The landing skids of a 45 kg facade robot hang on struts. This part joins the upper ends of one skid's two struts and fastens them under the robot's frame.

Datum: the line through the strut ends, midway between them.
- Struts: 6061 tube, 20 × 2 mm, 220 mm apart, cut to meet a level face and welded to it. Their lower ends are closed by the skid, but for a 5 mm drain hole in the wall, and air must escape at the top while they are welded and baked.
- Frame: flat underside with two M6 threads, 150 mm apart, 3 mm inboard of the datum line. It ends 15 to 25 mm short of the struts' centres.
- The skid runs 85 mm outboard. Standing, it takes 220 N, nearly all at the front strut.
- In use, hoses pull it down with up to 165 N, 107 mm outboard.
- Outdoors. 100 a year.

The skid stands outboard, so the load mostly twists this bar: 220 × 0.085 = 18.7 N m standing, 165 × 0.107 = 17.7 N m with hoses.

It is a flat bar of 6061-T6, which welds to the struts, laser-cut to 260 × 34 × 6 mm. If one end takes the whole twist, the shear stress is 18,700 / (0.29 × 34 × 6²) = 53 MPa. Welding softens this alloy, so that margin is small and needs a load test.

The hoses tip the bar about its inner edge, 14 mm from the screws. Even one M6 alone would see only 165 × 124 / 14 = 1.5 kN.

The screw holes are 7 mm, with a little extra play because the welded frame may pull. A 6 mm hole over each strut lets hot air out. The bar runs 20 mm past each strut's centre, which leaves room for the weld all round.

The model, in CadQuery:

```python
"""Foot bar."""

import cadquery as cq

SIDES = (-1, 1)
CLEAR = {3: 3.4, 4: 4.5, 5: 5.5, 6: 6.6, 8: 9}
FOOT_SCREW_X = (15, 165)
FOOT_W = 34
FOOT_T = 6
SKID_X = 90
STRUT_X = 110

result = (
    cq.Workplane("XY")
    .box(2 * STRUT_X + 40, FOOT_W, FOOT_T, centered=(True, True, False))
    .edges("|Z")
    .fillet(6)
    .cut(
        cq.Workplane("XY")
        .pushPoints([(x - SKID_X, -3) for x in FOOT_SCREW_X])
        .circle((CLEAR[6] + 0.4) / 2)
        .extrude(FOOT_T)
    )
    .cut(
        cq.Workplane("XY")
        .pushPoints([(s * STRUT_X, 0) for s in SIDES])  # vent the struts
        .circle(6 / 2)
        .extrude(FOOT_T)
    )
)
```
